A belt drives the bending axis of a robot's wrist, and we need the pulley on the reducer's input shaft. The motor's pulley has 20 teeth, HTD 3M, and the reducer must turn 1.6 times slower than the motor.

Measure outwards from the reducer's outer face. The shaft is 8 mm across and ends at 20 mm. Its key is 3 mm wide, stands 1.2 mm proud, and runs from 5.5 to 17.5 mm. The belt is 9 mm wide and centred at 14.5 mm. The inside of a cast cover is at 22.2 mm. The motor's pulley, 120 mm away, has a flange on the reducer's side of the belt and none on the other.

Expect 0.5 N m in steady work and 1.5 N m at peak, at up to 2,800 rpm. It sits in a closed, dry space. One goes into each of 300 arms a year.

The ratio gives 32 teeth, 29.8 mm across the tips. At these loads aluminium is enough, so the pulley is turned from 6061-T6 bar, its grooves are milled and its keyway is broached.

The key carries the torque: 1.5 N m at 4 mm radius is 375 N, about 35 MPa on its flank. One M3 set screw, 90° from the key in the 16 mm hub, only keeps the pulley from sliding along the shaft.

The length is set by the cover. The pulley is 20 mm long and starts 1 mm off the reducer, which leaves 1.2 mm to the cover. The hub lies towards the reducer and brings the 10 mm toothed face in line with the belt. The only flange, 34 mm across, is on the outside, opposite the one on the motor's pulley, so between them they hold both edges of the belt.

The part in CadQuery (millimetres):

```python
"""Wrist pulley. z = 0 is the hub's end, 1 mm off the reducer's outer face, and z points outwards."""

from math import pi
import cadquery as cq

KEY = (3, 1.2)  # DIN 6885 by shaft: width, height over the shaft
PULLEY_HUB = 7
PULLEY_FLANGE = 1.5
cord, deep, wide, face, tip_round = 0.38, 1.2, 2, 10, 0.3  # cord over the tips, groove depth and width, face, radius of the tips

pitch = 3
teeth = 32
bore = 8
hub = 16
screw = 3
edge = 0.3

tip = pitch * teeth / pi - 2 * cord
flange = round(tip + pitch + 1)
low = PULLEY_HUB + PULLEY_FLANGE
high = low + face
end = high + PULLEY_FLANGE
keyway_depth = bore / 2 + KEY[1] + 0.2

blank = (
    cq.Workplane("XZ")
    .polyline([
        (hub / 2 - edge, 0),
        (hub / 2, edge),
        (hub / 2, low),
        (tip / 2 - edge, low),
        (tip / 2, low + edge),
        (tip / 2, high),
        (flange / 2 - edge, high),
        (flange / 2, high + edge),
        (flange / 2, end - edge),
        (flange / 2 - edge, end),
        (bore / 2 + edge, end),
        (bore / 2, end - edge),
        (bore / 2, edge),
        (bore / 2 + edge, 0),
    ])
    .close()
    .revolve(360, (0, 0, 0), (0, 1, 0))
)

tooth_profile = (
    cq.Sketch()
    .circle(tip / 2)
    .parray(tip / 2 - deep + wide / 2, 0, 360, teeth)
    .circle(wide / 2, mode="s")
    .reset()
    .vertices()
    .fillet(tip_round)
    .reset()
)
toothed = cq.Workplane("XY", origin=(0, 0, low)).placeSketch(tooth_profile).extrude(face)
grooves = cq.Workplane("XY", origin=(0, 0, low)).circle(tip / 2 + 1).extrude(face).cut(toothed)

keyway = cq.Workplane("XY").box(keyway_depth, KEY[0], end, centered=(False, True, False))

# One beside a key
set_screw = (
    cq.Workplane("XZ", origin=(0, hub / 2, PULLEY_HUB / 2))
    .circle(screw / 2)
    .extrude(hub / 2 - bore / 2 + 2)
)

result = blank.cut(grooves).cut(keyway).cut(set_screw)
```
